Refrigerant evaporating in this coil draws about 155 W through the wall of a freeze dryer's ice trap, a stainless pot 223 mm outside and 1.5 mm thick (15 W/mK). Take as datum the pot's axis, 67 mm below the flange that heats it from above: the pot's wall is straight down to -96 mm, a 3 mm temperature probe stands on its front at -42.25 mm, foam encloses everything within 286 mm diameter, the expansion valve's 9.6 mm socket opens rearward at 116.35 mm left, 108 mm forward, level with the datum, and the suction line's 9.6 mm bore opens leftward at 140 mm right, 116.35 mm back, 94.25 mm down, both taking 10 mm of tube. A sensing bulb 32 mm long lies along the suction end, centred 114 mm right; the coil sees up to 15 bar and -55 °C, and 200 a year are built.

The pot's inside has to stay clear for ice, so the cooling goes round the outside. Soft copper tube winds easily, conducts well and takes solder and brazing. At 9.5 × 0.8 mm it fits both sockets, and 15 bar stresses it to 1.5 × 9.5 / (2 × 0.8) = 9 MPa, against about 65 for soft copper.

The coil has 7.25 turns at 13 mm pitch. That leaves 3.5 mm between turns, enough for the 3 mm probe. Spread over the coiled height, 155 W is about 2,360 W/m², so the pot's wall midway between turns is only 2,360 × 0.0065² / (2 × 15 × 0.0015) = 2 K warmer than at the tube.

The winding is 0.1 mm clear of the pot all round, which lets it slide on and leaves a gap that solder fills. It falls steadily from the inlet to the suction end, so oil is not trapped in a turn. The straight tails are 118 and 150 mm long, and the longer one gives the bulb a seat outside the foam. The whole coil takes 5.6 m, so it comes from one 6 m length.

The model, in FreeCAD:

```python
"""Evaporator coil."""

import FreeCAD as App
import Part
from FreeCAD import Vector

FLANGE_TOP = 332
FLANGE_T = 14
FLANGE_UNDER = FLANGE_TOP - FLANGE_T
POT_D = 220
POT_T = 1.5
PLAY = 0.1
COIL_D, COIL_WALL, COIL_PITCH, COIL_TURNS = 9.5, 0.8, 13, 7.25  # from one 6 m length of tube
COIL_TOP = FLANGE_UNDER - 67  # the thin wall above the coil keeps the flange's heat from it
COIL_R = POT_D / 2 + POT_T + PLAY + COIL_D / 2
COIL_LOW = COIL_TOP - COIL_PITCH * COIL_TURNS
COIL_IN, COIL_OUT = 118, 150  # straight tails

start = Vector(COIL_OUT, COIL_R, COIL_LOW - COIL_TOP)
tail_out = Part.makeLine(start, Vector(0, COIL_R, COIL_LOW - COIL_TOP))
helix = Part.makeHelix(COIL_PITCH, COIL_TOP - COIL_LOW, COIL_R)
helix.Placement = App.Placement(Vector(0, 0, COIL_LOW - COIL_TOP), App.Rotation(Vector(0, 0, 1), 90))
tail_in = Part.makeLine(Vector(-COIL_R, 0, 0), Vector(-COIL_R, -COIL_IN, 0))
path = Part.Wire([tail_out] + helix.Edges + [tail_in])


def sweep(radius):
    profile = Part.Wire([Part.makeCircle(radius, start, Vector(-1, 0, 0))])
    return path.makePipeShell([profile], True, True)


coil = sweep(COIL_D / 2).cut(sweep(COIL_D / 2 - COIL_WALL))

result = coil
Part.show(result)
```
